Each side of a robot's elbow has a taper roller bearing, and this piece closes it, holds it in place and sets its preload.

The bearing's outer ring is 55 mm across and sits in a through bore of that size. Its back lies 6 mm below the outer face of the ear. The shaft ends 1 mm further in than that back and must turn freely. A shim ring, 0.5 mm nominal and chosen in steps of 0.05, goes between your piece and the outer ring. The ear has four M4 threads on a 78 mm pitch circle.

Under the worst load each bearing pushes outward with about 2.1 kN. Grease must stay in, and weld dust must stay out. We build 400 robots a year with two elbow sides each, so 800 pieces.

Preload depends on one length, from the flange's underside to the end of the spigot. I make it 5.5 mm, which with the 0.5 mm shim fills the 6 mm to the ring's back. Flange and spigot are turned from a sawn slice of 6061, spigot first, so the length is easy to hold.

The spigot is 54.9 mm across and centres itself in the bearing's bore. It is hollowed to 49 mm, so it presses only on the outer ring and leaves room for the shaft's end. The closed end keeps a 3.5 mm wall.

The flange is 92 mm across and 6 mm thick. Four M4 heads are sunk 4 mm into it, flush with the outside, where spatter can't fill round them. The outward force loads each screw with 2,100 / 4 = 525 N, or 60 MPa. Paint covers the outside.

The model, in CadQuery:

```python
"""Elbow cap."""

import cadquery as cq

CLEAR = {2: 2.4, 2.5: 2.9, 3: 3.4, 4: 4.5, 5: 5.5, 6: 6.6, 8: 9, 10: 11, 12: 13.5, 16: 18}
LEAD_IN = 0.5
SLIP = 0.05
PRESS = 0.04
ARM_HALF = 66
TAPER_32006 = (30, 55, 17, 13)
ELBOW = dict(bearing=TAPER_32006, shoulder=43, face=ARM_HALF, cap=92, pcd=78, screw=4, screws=4)
PIVOT_CAP_T = 6
SHIM_T = 0.5


def make_pivot_cap(bearing, shoulder, face, cap, pcd, screw, screws):
    """Its spigot preloads the bearing through a shim; z = 0 lies on the ear."""
    cup, reach = bearing[1], face - shoulder - bearing[2] - SHIM_T
    return (
        cq.Workplane("XY")
        .circle(cap / 2)
        .extrude(PIVOT_CAP_T)
        .faces(">Z").edges().chamfer(1)
        .faces("<Z").workplane()
        .circle((cup - PRESS - SLIP) / 2)
        .extrude(reach)
        .faces("<Z").edges().chamfer(LEAD_IN)
        .faces("<Z").workplane()
        .circle((cup - 6) / 2)
        .cutBlind(-(reach + 2.5))
        .faces(">Z").workplane()
        .polarArray(pcd / 2, 0, 360, screws)
        .cboreHole(CLEAR[screw], 1.5 * screw + 1.5, screw)
    )


result = make_pivot_cap(**ELBOW)
```
